The robot's base plate lies so low that its two swivel casters cannot hang under it. Design the support that holds a caster above a round opening in the plate. Datum: the swivel axis and the plate's top face.

- Plate: 8 mm aluminium, which can be tapped. The opening's radius is 59 mm, and the caster sweeps nearly all of it.
- Caster top plate: 52 mm square, holes for M5 on a 38 mm square, upper face 57 mm up.
- The front support also carries a light scanner mount, with M4 holes at 44 mm either side and 7 mm ahead of the axis. Nothing below can be reached there.
- A shelf lies 67 mm up. Bumper parts slide 94 mm out at each side, and swing in to about 90 when the bumper is struck at one side. Posts stand 29 mm behind the rear axis.

Allow 300 N upward from a knock. Indoors, with wet mopping. Two per robot, 240 a year, and we want one pattern for both ends.

A top hat bent from one strip spans the opening with no welding. It is S235, 4 mm thick and 56 mm wide, laser-cut and bent, and zinc-plated against mop water.

The legs stand 62 mm from the axis, clear of the 59 mm opening. The feet end at 88 mm, about 2 mm short of the bumper parts when these swing in to 90, and take four M5 screws into the plate. The top's underside is 57 mm up, so its upper face at 61 leaves 6 mm under the shelf for screw heads.

Taken as a simple beam of 128 mm, 300 N gives 9,600 N mm over 149 mm³, or 64 MPa; the steel yields at 235. Thinner sheet would carry the load too, but the scanner mount's screws need threads in the bridge itself, and 4 mm gives M4 nearly six turns. The rear bridge has the same two threads and leaves them empty, so one pattern serves both ends.

The model, in FreeCAD:

```python
"""Caster bridge."""

import FreeCAD as App
import Part
from FreeCAD import Vector

SIDES = (1, -1)  # left, right
CLEAR = {2: 2.4, 2.5: 2.9, 3: 3.4, 4: 4.5, 5: 5.5, 6: 6.6}  # screw clearance holes, ISO 273


def corners(dx, dy, centre=(0, 0)):
    return [(centre[0] + i * dx, centre[1] + j * dy) for i in SIDES for j in SIDES]


BASE_Z = (20, 28)
CASTER_Y = 175
CASTER_H = 85
CASTER_BOLT = 19
BRIDGE_T, BRIDGE_IN, BRIDGE_OUT, BRIDGE_W, BRIDGE_BOLT = 4, 62, 88, 56, (81, 18)
MOUNT_BOLT = (44, -182)


def holes(d, span, spots):
    """Round cutters along z, between two heights."""
    return [Part.makeCylinder(d / 2, max(span) - min(span), Vector(x, y, min(span))) for x, y in spots]


def hat(inside, out, height, t, width):
    """A top hat of sheet whose feet stand on z = 0, with sharp bends."""
    half = [(inside, height), (inside, 0), (out, 0), (out, t), (inside + t, t), (inside + t, height + t)]
    outline = half + [(-x, z) for x, z in reversed(half)]
    points = [Vector(x, -width / 2, z) for x, z in outline]
    section = Part.Face(Part.makePolygon(points + points[:1]))
    return section.extrude(Vector(0, width, 0))


def round_bends(shape, radius, spots):
    """Fillet the edges along y that pass through the (x, z) spots, on both sides."""
    centres = [Vector(s * x, 0, z) for x, z in spots for s in SIDES]
    edges = [e for e in shape.Edges if any((e.CenterOfMass - c).Length < 0.01 for c in centres)]
    return shape.makeFillet(radius, edges)


MOUNT_SCREWS = [(s * MOUNT_BOLT[0], MOUNT_BOLT[1] + CASTER_Y) for s in SIDES]

height = CASTER_H - BASE_Z[1]
bridge = hat(BRIDGE_IN, BRIDGE_OUT, height, BRIDGE_T, BRIDGE_W)

# inside radii of one thickness, outside radii of two
bridge = round_bends(bridge, BRIDGE_T, [(BRIDGE_IN, height), (BRIDGE_IN + BRIDGE_T, BRIDGE_T)])
bridge = round_bends(bridge, 2 * BRIDGE_T, [(BRIDGE_IN + BRIDGE_T, height + BRIDGE_T), (BRIDGE_IN, 0)])

bridge = bridge.cut(
    holes(CLEAR[5], (0, BRIDGE_T), corners(*BRIDGE_BOLT))
    + holes(CLEAR[5], (height, height + BRIDGE_T), corners(CASTER_BOLT, CASTER_BOLT))
    + holes(4, (height, height + BRIDGE_T), MOUNT_SCREWS)
)

result = bridge
Part.show(result)
```
